The fixed core of a quadcopter motor stands on an arm, whose top is the datum for heights. Four M3 screws on a 19 mm circle come up 5 mm through the arm. The part carries a wound stator with a 14 mm bore from 8.5 to 23.5 mm, whose coils hang down to 6.3 mm, and two 6 x 12 x 4 mm bearings whose outermost faces lie at 2.5 and 24.5 mm. The rotor, 40 mm across, turns above 6.5 mm at about 16,000 rpm. Three 3 mm leads leave side by side, 9.2 mm wide in all, toward the arm's root. The rotor pulls up with 42 N, the stator reacts 0.69 N m, and the coils need cooling air. 8,000 are wanted a year.

Both bearings must share one axis, and the thrust has to end on a shoulder. So this is a turned part in 7075-T6: a tube on a flange, with windows and threads milled afterwards, then anodised.

The two seats, 11.99 mm across, open outward, one at each end of the tube. The 10.6 mm bore between them leaves shoulders at 6.5 and 20.5 mm. The rotor's pull presses the lower bearing up against its shoulder, so no glue carries the 42 N.

The tube is 13.96 mm outside, which leaves a glue gap in the stator's bore, and a 15.6 mm step sets the stator's height. The flange is 36 mm across and ends at 5.5 mm, 1 mm under the rotor and 0.8 mm under the coils. Its M3 threads run through the full 5.5 mm. Three windows let air in to the coils, and a 10 mm notch lets the leads out.

The part in build123d (millimetres):

```python
"""Motor base."""

import math
from build123d import *

M3 = 3
MOTOR_PCD = 19
STATOR_Z = 8.5
BEARING_D = 12
BEARING_W = 4
LOW_BEARING_Z, TUBE_TOP, TUBE_D, TUBE_BORE, SHOULDER_D = 2.5, 24.5, 14, 10.6, 15.6
GLUE_GAP = 0.04
SEAT_FIT = 0.01
LEAD_IN = 0.3
BASE_D, BASE_FOOT_D, BASE_H, BASE_FOOT_H, BASE_RIM = 36, 25, 5.5, 1, 1
BASE_WINDOW_W, BASE_WINDOW_IN, BASE_WINDOW_OUT, BASE_WINDOW_R, BASE_NOTCH_W = 8, 8.5, 15, 2, 10
LOW = (Align.CENTER, Align.CENTER, Align.MIN)


def pair(x, y):
    return [(x, y), (-x, y)]


def four(x, y):
    return [*pair(x, -y), *pair(x, y)]


def section(points):
    """A face in the XZ plane from (radius, height) points, to be revolved."""
    return Face(Wire.make_polygon([(r, 0, z) for r, z in points]))


MOTOR_HOLES = four(*[MOTOR_PCD / 2 * math.sqrt(0.5)] * 2)


def base_windows():
    """Three cooling windows, and the notch toward -y where the leads leave."""
    with BuildSketch(mode=Mode.PRIVATE) as windows:
        with PolarLocations((BASE_WINDOW_IN + BASE_WINDOW_OUT) / 2, 3, 0, 270):
            RectangleRounded(BASE_WINDOW_OUT - BASE_WINDOW_IN, BASE_WINDOW_W, BASE_WINDOW_R)
        with Locations((0, -BASE_WINDOW_IN)):
            RectangleRounded(BASE_NOTCH_W, BASE_D / 2 - BASE_WINDOW_IN + 2 * BASE_WINDOW_R, BASE_WINDOW_R, align=(Align.CENTER, Align.MAX))
    return windows.sketch


seat, bore, tube = (BEARING_D - SEAT_FIT) / 2, TUBE_BORE / 2, (TUBE_D - GLUE_GAP) / 2
with BuildPart() as base:
    revolve(section([(seat + LEAD_IN, 0), (BASE_FOOT_D / 2, 0), (BASE_FOOT_D / 2, BASE_FOOT_H), (BASE_D / 2, BASE_H - BASE_RIM), (BASE_D / 2, BASE_H),
                     (SHOULDER_D / 2, BASE_H), (SHOULDER_D / 2, STATOR_Z), (tube, STATOR_Z), (tube, TUBE_TOP - LEAD_IN), (tube - LEAD_IN, TUBE_TOP),
                     (seat + LEAD_IN, TUBE_TOP), (seat, TUBE_TOP - LEAD_IN), (seat, TUBE_TOP - BEARING_W), (bore, TUBE_TOP - BEARING_W),
                     (bore, LOW_BEARING_Z + BEARING_W), (seat, LOW_BEARING_Z + BEARING_W), (seat, LEAD_IN)]), Axis.Z)
    extrude(base_windows(), amount=BASE_H, mode=Mode.SUBTRACT)
    with Locations(MOTOR_HOLES):
        Cylinder(M3 / 2, BASE_H, align=LOW, mode=Mode.SUBTRACT)

result = base.part
```
